At the end of a hollow pick-up stem, this exchangeable tip touches electronic parts of 4.0 x 4.0 mm and up to 1 g, which must not be scratched or charged, and holds them by a vacuum of about 80 kPa. The stem's end is flat and 8 mm across, with an M4 thread 11 mm deep on its axis and a 2.5 mm bore beyond; the tip's working face must lie 10.2 mm below that end. It dips 2.2 mm into tray cells 4.15 mm square, and between two track lips 6 mm apart into tape pockets 4.35 mm square, pressing with an estimated 1.3 to 1.8 N; it is changed by hand, and 40 machines a year need one each.

The tip is the only piece of the pick-up head that touches the parts, so it is antistatic acetal, softer than metal and quick to turn in small numbers.

The nose is 3 mm across. It has 0.57 mm of room on each side in a tray cell and 1.5 mm between the track's lips. It keeps that diameter for 4.2 mm, so the thicker collar stays 2 mm above tray and track when the nose dips in by 2.2 mm.

A 1.6 mm bore gives 0.08 x π/4 x 1.6² = 0.16 N of suction, sixteen times the weight of a 1 g part, and leaves a ring 0.7 mm wide to press on it.

The 6 mm collar is the finger grip, and its shoulder seals on the stem. For that it must seat fully: the M4 spigot is 9.5 mm long in an 11 mm hole, and a neck of 3.1 mm under the shoulder clears the thread's run-out.

The model, in OpenSCAD:

```openscad
// Nozzle tip. Screwed into the stem by hand; its shoulder seals on the stem's end

$fn = 96;

TIP_L = 10.2;
TIP_COLLAR = 4.5;
TIP_BORE = 1.6;
TIP_THREAD = 4;
TIP_SPIGOT = 9.5;
TIP_NECK = 3.1;
TIP_RELIEF = 1.5;
TIP_CHAMFER = 0.4;

eps = 0.01;

difference() {
    rotate_extrude()
        polygon([
            [0, -TIP_L],
            [1.5, -TIP_L],
            [1.5, -6],
            [3, -TIP_COLLAR],
            [3, 0],
            // thread relief
            [TIP_NECK / 2, 0],
            [TIP_NECK / 2, TIP_RELIEF],
            // threaded spigot
            [TIP_THREAD / 2, TIP_RELIEF],
            [TIP_THREAD / 2, TIP_SPIGOT - TIP_CHAMFER],
            [TIP_THREAD / 2 - TIP_CHAMFER, TIP_SPIGOT],
            [0, TIP_SPIGOT]
        ]);

    // bore
    translate([0, 0, -TIP_L - eps])
        cylinder(d = TIP_BORE, h = TIP_L + TIP_SPIGOT + 2 * eps);
}
```
